An android's eye, 25 mm across, with a camera in it. It pans ±30° and is seen close up. We need 200 a year, alike for left and right.

Datum: the eye's centre.

- Camera: a round module 10.9 mm across with a domed front; its rear is 5 mm ahead of the centre. A 1.2 mm lead leaves 3 mm to one side and 3 mm down.
- Pivot: a vertical 2 mm pin through the centre. It passes through the eye frame's tongue, which comes in from behind, lies between 1.5 and 5.5 mm below centre, and ends in a radius of 2.6 mm.
- Drive: a flat bar with a 6.4 mm round end turns on an M2 shoulder screw with 3.8 mm of thread, 14 mm behind the centre. The screw's shoulder seats 2.7 mm above centre. It pushes sideways with up to 14 N.

The lid's inside is a sphere of 13 mm radius.

The eye has to be a smooth ball in front and a small lever behind. I print it in ABS as one piece, then sand and paint the visible front. The ball's 12.5 mm radius leaves 0.5 mm under the lid.

An 11 mm bore from the front seats the camera. Behind it, a slot open to both sides takes the tongue with 0.2 mm above and below, so the eye can pan without touching it. Between camera and slot 2.1 mm of plastic remains, pierced by a 2.2 mm hole for the lead. The pivot pin is glued in the ball and turns in the tongue.

The ball is cut flat 7 mm behind its centre, because the bar's round end reaches in to 10.8 mm and would hit a full sphere. A tail 4 mm thick runs back to the screw, whose 1.6 mm hole lets it form its own thread. That hole goes right through the tail: begun at the centre's height, it would be only 2.7 mm deep, and the 3.8 mm thread would bottom with the screw's shoulder still 1.1 mm above its seat. In the full 4 mm the screw's tip stays 0.2 mm inside, clear of the tongue below. Where the tail leaves the flat, 14 N × 7 mm gives less than 3 MPa.

The model, in CadQuery:

```python
"""Eyeball."""

import math
import cadquery as cq

EYE_Z = 1602
EYE_R = 12.5
CAMERA_SEAT = -5  # from the eye's centre
PAN_CRANK = 14
TONGUE_Z = 1598.5
TAIL_LOW = 1600.7
TAIL_TOP = 1604.7
EYE_LEAD = (3, -3)  # x and z of the camera's lead, from the eye's centre


def lever(y_a, y_b, radius_a, radius_b, start, end):
    """Two round ends and the tangents between them."""
    cos = (radius_a - radius_b) / (y_b - y_a)
    sin = math.sqrt(1 - cos**2)
    return (
        cq.Workplane("XY", origin=(0, 0, start))
        .moveTo(-radius_a * sin, y_a + radius_a * cos)
        .threePointArc((0, y_a - radius_a), (radius_a * sin, y_a + radius_a * cos))
        .lineTo(radius_b * sin, y_b + radius_b * cos)
        .threePointArc((0, y_b + radius_b), (-radius_b * sin, y_b + radius_b * cos))
        .close()
        .extrude(end - start)
    )


def make_eyeball():
    """About its centre; it looks along -y."""
    tongue = TONGUE_Z - EYE_Z
    tail_low, tail_top = TAIL_LOW - EYE_Z, TAIL_TOP - EYE_Z

    ball = cq.Workplane("XY").sphere(EYE_R).rotate((0, 0, 0), (0, 0, 1), 90)
    back = cq.Workplane("XY", origin=(0, 7, 0)).box(40, 13, 40, centered=(True, False, True))
    ball = ball.cut(back).union(lever(4, PAN_CRANK, 4, 3, tail_low, tail_top))

    # the eye frame's tongue
    slot = cq.Workplane("XY", origin=(0, -2.9, tongue - 2.2)).box(
        40, 22.9, tail_low - (tongue - 2.2), centered=(True, False, False)
    )
    camera = cq.Workplane("XZ", origin=(0, CAMERA_SEAT, 0)).circle(11 / 2).extrude(15)
    lead = cq.Workplane("XZ").center(*EYE_LEAD).circle(2.2 / 2).extrude(6)  # the camera's lead
    pivot = cq.Workplane("XY", origin=(0, 0, -20)).circle(2.1 / 2).extrude(tongue + 8 + 20)
    # right through the tail, for the screw's whole thread
    screw = cq.Workplane("XY", origin=(0, PAN_CRANK, -20)).circle(1.6 / 2).extrude(40)

    return ball.cut(slot).cut(camera).cut(lead).cut(pivot).cut(screw)


result = make_eyeball()
```
